A fan housing of 36 kg hangs behind a sprayer, and two of these feet rest it on the rear rail so that its mounting isn't left to carry the weight alone. Each stands upright in a plane 240 mm to one side of the fan's axis. Measured back from the housing's front flange and down from the axis, the rail offers a flat from 82 to 107 mm back, 287 mm down. In that plane the flange reaches 285 mm down; the drum, 594 mm across outside, runs back to a ring of 590 mm inside and 632 mm outside diameter that begins 146 mm back. In the worst case a foot carries 180 N, with jolts of three times that. The rail is fitted from below; 400 feet a year.

The flat on the rail lies between flange and rear ring, so the foot bridges the two. It is an L of 6 mm S235, laser cut: a bar 18 mm deep runs back from the flange, and an upright 20 mm wide rises from its end to the rear ring.

The upright stops 0.2 mm below the drum's skin, so the foot is welded to flange and ring and doesn't push a dent into the thin drum. The bar's lower edge is straight and simply rests on the flat, so the rail can come up from below with nothing to hook in.

With 180 N at 94 mm along a 146 mm span, the bar bends with 6 N m. Its section of 6 x 18 mm then sees 19 MPa, or 56 in a jolt. A full plate would only add weight behind the machine.

The foot is tumbled, welded on and coated with the housing.

CAD program (build123d, mm):

```python
"""Fan foot. x runs back and y up; the front flange's rear face lies at x = 523, the fan's axis at y = 565, and the middle of the foot's thickness at z = 0."""

import math
from build123d import *

PLATE = 6
FAN = (0, 565)
FLANGE_X = 520
FLANGE_T = 3
RIM_X = 669
DRUM_R = 295
DRUM_T = 2
FAN_FOOT_Y = 240
RAIL_D = 28
RAIL_Z = 292
RAIL_LOW = RAIL_Z - RAIL_D / 2

x, low = FLANGE_X + FLANGE_T, RAIL_LOW
top = FAN[1] - math.sqrt((DRUM_R + DRUM_T) ** 2 - (FAN_FOOT_Y - PLATE / 2) ** 2) - 0.2
with BuildPart() as foot:
    with BuildSketch():
        Polygon((x, low), (RIM_X, low), (RIM_X, top), (RIM_X - 20, top), (RIM_X - 20, low + 18), (x, low + 18), align=None)
    extrude(amount=PLATE / 2, both=True)

result = foot.part
```
